Six 140 mm fans, 0.6 kg each, need a carrier that also stops outlet air from leaking back to the inlet. Coordinates: x from the tray's top end, y back from its front face, z from mid-width.

The fans centre on x 148 + 144n, with their outlet faces at y 14.7. Each has M4 screws on a 124.5 square and a mouth 134 across flats, trimmed to a 148 circle. The carrier fits in a shell 147.6 wide inside, x 21.2 to 940.8, with the back's inner face at y 66.8. The shell is holed for flush M3 at x 93 + 166n (six a side), y 21.7. Lips of its end walls lie against both long walls: up to x 32.8 from y 16 back, and from x 929.2 on between y 28 and 52.

Six 3 mm leads run along the z −75 wall at y 59. They need tying at x 64 and at each fan centre. A lamp board stands in front on two clinch standoffs (4.2 holes) at x 52, z ±32, and its cable plug, 8 × 15, passes at x 55, z 0. Yearly need: 3,000.

One bulkhead does both jobs: the fans bolt flat against it, so nearly all the air leaves through its windows. I use 1.2 mm galvanised steel, turret punched and folded.

Each window copies the fan's mouth, a 134 square trimmed to a 148 circle, so no edge stands in the flow. That leaves 10 mm of sheet between windows and solid corners for the 4.5 mm screw holes.

Flanges 12.8 mm high turn back along both long edges. Their M3 collars are drawn inward and end 1.2 mm short of the fan frames.

On the harness side, seven tabs 28 mm wide extend the flange to y 66, just short of the shell's back. Each has a lanced bridge, 18 long and raised 3, for a cable tie. The bridge is 9 mm wide, so the six leads lie on it in two rows of three. A 9 × 16 window passes the lamp plug.

CAD program (FreeCAD, mm):

```python
"""Fan plate. The bulkhead that carries the fans and parts the inlet side from the outlet side.

x is the tray's x. The web's front face lies on z = 0, which is the tray's y 13.5, and +z points to the tray's back.
+y is the tray's -z, so the harness tabs stand at +y.
"""

import math

import FreeCAD as App
import Part
from FreeCAD import Vector

T = 1.2
BEND = 2 * T
RELIEF = 2
GAP = 0.2
LIP, LIP_SCREW = 12.8, 8.2                  # screwed flanges: height, and height of the screw
COLLAR_H = 1.2                              # M3 tapped collars
M3 = 3
M4_CLEAR = 4.5
STANDOFF_D = 4.2
HEIGHT = 150
MID = HEIGHT / 2
INNER = MID - T - GAP                       # half the width over the lips that slide between the body's walls
FAN_HOLES = 124.5
FAN_PITCH = 144
FAN_FIRST = 148
FAN_XS = [FAN_FIRST + i * FAN_PITCH for i in range(6)]
FAN_BOLTS = [(x + i * FAN_HOLES / 2, k * FAN_HOLES / 2) for x in FAN_XS for i in (-1, 1) for k in (-1, 1)]
WINDOW_FLATS, WINDOW_D = 134, 148
BODY_X0 = 20
BODY_X1 = 942
PLATE_Y, PLATE_X0, PLATE_X1, PLATE_LIP_X0 = 13.5, BODY_X0 + T + GAP, BODY_X1 - T - GAP, BODY_X0 + LIP + RELIEF
TIE_Y, TAB_W, TAB_Y, BRIDGE_L, BRIDGE_H, LEAD_D = 59, 28, 66, 18, 3, 3
TIE_XS = [64, *FAN_XS]
BRIDGE_W = 3 * LEAD_D
PLATE_SCREW_XS = [93 + 166 * i for i in range(6)]
LAMP_HOLES = [(52, -32), (52, 32)]
LAMP_PLUG, LAMP_WINDOW = (55, 0), (9, 16)


def screwed_lip(x0, x1, edge, screw_xs):
    """A bend and its flange from x0 to x1 with the outer face at y = edge, and tapped M3 collars drawn inward."""
    y0 = edge - BEND
    s = math.sqrt(0.5)
    a = Vector(x0, y0, 0)
    b = Vector(x0, edge, BEND)
    c = Vector(x0, edge, LIP)
    d = Vector(x0, edge - T, LIP)
    e = Vector(x0, edge - T, BEND)
    f = Vector(x0, y0, T)
    profile = Part.Wire([
        Part.Arc(a, Vector(x0, y0 + BEND * s, BEND - BEND * s), b).toShape(),
        Part.LineSegment(b, c).toShape(),
        Part.LineSegment(c, d).toShape(),
        Part.LineSegment(d, e).toShape(),
        Part.Arc(e, Vector(x0, y0 + T * s, BEND - T * s), f).toShape(),
        Part.LineSegment(f, a).toShape(),
    ])
    lip = Part.Face(profile).extrude(Vector(x1 - x0, 0, 0))
    screws = [Vector(x, edge, LIP_SCREW) for x in screw_xs]
    inward = Vector(0, -1, 0)
    collars = [Part.makeCylinder((M3 + T) / 2, T + COLLAR_H, p, inward) for p in screws]
    holes = [Part.makeCylinder(M3 / 2, T + COLLAR_H, p, inward) for p in screws]
    return lip.fuse(collars).cut(holes)


window = Part.makeCylinder(WINDOW_D / 2, T).common(
    Part.makeBox(WINDOW_FLATS, WINDOW_FLATS, T, Vector(-WINDOW_FLATS / 2, -WINDOW_FLATS / 2, 0))
)

plate = Part.makeBox(PLATE_X1 - PLATE_X0, 2 * (INNER - BEND), T, Vector(PLATE_X0, BEND - INNER, 0))
cuts = [Part.makeCylinder(M4_CLEAR / 2, T, Vector(x, y, 0)) for x, y in FAN_BOLTS]      # 140 mm fan seats
cuts += [Part.makeCylinder(STANDOFF_D / 2, T, Vector(x, y, 0)) for x, y in LAMP_HOLES]
cuts.append(Part.makeBox(
    LAMP_WINDOW[0], LAMP_WINDOW[1], T,
    Vector(LAMP_PLUG[0] - LAMP_WINDOW[0] / 2, LAMP_PLUG[1] - LAMP_WINDOW[1] / 2, 0),
))
cuts += [window.translated(Vector(x, 0, 0)) for x in FAN_XS]
plate = plate.cut(cuts)

lip = screwed_lip(PLATE_LIP_X0, PLATE_X1, INNER, PLATE_SCREW_XS)
plate = plate.fuse([lip, lip.mirror(Vector(0, 0, 0), Vector(0, 1, 0))])

# tabs for the harness, which stop at the body's back
tab_top = TAB_Y - PLATE_Y
tie_z = TIE_Y - PLATE_Y
tab = Part.makeBox(TAB_W, T, tab_top - LIP, Vector(-TAB_W / 2, INNER - T, LIP))
tab = tab.cut(Part.makeBox(BRIDGE_L, T, BRIDGE_W, Vector(-BRIDGE_L / 2, INNER - T, tie_z - BRIDGE_W / 2)))

# lanced bridges for the ties
ramp = [(BRIDGE_L / 2, 0), (BRIDGE_L / 2 - BRIDGE_H, -BRIDGE_H), (BRIDGE_H - BRIDGE_L / 2, -BRIDGE_H), (-BRIDGE_L / 2, 0)]
outline = [*ramp, *[(u, v - T) for u, v in reversed(ramp)], ramp[0]]
bridge = Part.Face(
    Part.makePolygon([Vector(u, INNER + v, tie_z - BRIDGE_W / 2) for u, v in outline])
).extrude(Vector(0, 0, BRIDGE_W))
tab = tab.fuse(bridge)
plate = plate.fuse([tab.translated(Vector(x, 0, 0)) for x in TIE_XS])

result = plate.removeSplitter()
Part.show(result)
```
